- Job: one of two handles by which a therapist steadies a walking exoskeleton from behind.
- Datum: the floor of the socket that holds the handle's foot. The socket is 22.2 mm in bore and 26 mm deep, with an M5 cross bolt 14 mm from its floor, in the plane of the handle.
- Upper end: 157 mm out along the socket's axis and 142 mm to the side of it, pointing 57° away from that axis.
- The top 22 mm enters a switch head of 22 mm bore. An M4 cross screw sits 11 mm from the end, square to the handle's plane.
- Below the head comes a straight rubber grip, 117 mm long, 21.4 mm in bore.
- A thin four-wire cable runs inside from end to end, past both screws.
- Load: 300 N in any direction, anywhere on the grip.
- Indoor use; 120 a year.

Both ends fit 22 mm bores, so I take 22 × 2 mm tube in 6061. It is bent soft, then solution-treated, quenched and aged to T6, as ageing alone does not harden soft tube. The cross holes are drilled afterwards in a jig.

One 57° bend of 50 mm radius joins the two directions. The foot is 38 mm straight: 26 mm fill the socket and 12 mm keep the bend clear of it. The upper leg is 142 mm straight, which takes head and grip (139 mm) without reaching the bend. The grip's smaller bore makes it hold by its own squeeze.

The worst pull acts at the grip's far end, 172 mm from the socket's mouth: 300 × 172 / 577 mm³ is 89 MPa, well inside what T6 bears. The 18 mm bore leaves 6.5 mm beside the M5 bolt for the cable.

The part in build123d (millimetres):

```python
"""Handle tube."""

from build123d import *

CLEAR = {2.5: 2.9, 3: 3.4, 4: 4.5, 5: 5.5, 6: 6.6}
HANDLE_D = 22
HANDLE_WALL = 2
HANDLE_X = -262
HANDLE_BOLT = -276
HANDLE_FOOT, HANDLE_BEND, HANDLE_R, HANDLE_RISE = 38, 57, 50, 142
NECK_L = 22
Y = Vector(0, 1, 0)
Z = Vector(0, 0, 1)
CUT = Mode.SUBTRACT
FROM_BASE = (Align.CENTER, Align.CENTER, Align.MIN)


def facing(point, way):
    """A place at point whose z axis points the given way."""
    return Location(Plane(origin=point, z_dir=way))


def bosses(points, way, d, length, mode=Mode.ADD):
    with Locations(*(facing(p, way) for p in points)):
        Cylinder(d / 2, length, align=FROM_BASE, mode=mode)


def holes(points, way, d, depth, mouth=0):
    """Holes drilled the given way, with a 90 degree mouth of that diameter."""
    bosses(points, way, d, depth, CUT)
    if mouth:
        with Locations(*(facing(p, way) for p in points)):
            Cone(mouth / 2, d / 2, (mouth - d) / 2, align=FROM_BASE, mode=CUT)


def handle_top():
    """The end of the handle tube, seen from its foot, with y along the tube."""
    return Pos(-HANDLE_FOOT, HANDLE_R) * Rot(0, 0, -HANDLE_BEND) * Pos(-HANDLE_RISE, -HANDLE_R) * Rot(0, 0, 90)


with BuildPart() as tube:
    with BuildLine():
        foot = Line((0, 0), (-HANDLE_FOOT, 0))
        bend = JernArc(foot @ 1, foot % 1, HANDLE_R, -HANDLE_BEND)
        Line(bend @ 1, handle_top().position)
    with BuildSketch(Plane.YZ):
        Circle(HANDLE_D / 2)
        Circle(HANDLE_D / 2 - HANDLE_WALL, mode=CUT)
    sweep()
    holes([(HANDLE_BOLT - HANDLE_X, HANDLE_D, 0)], -Y, CLEAR[5], 2 * HANDLE_D)
    with Locations(handle_top()):
        holes([(0, -NECK_L / 2, HANDLE_D)], -Z, CLEAR[4], 2 * HANDLE_D)

result = tube.part
```
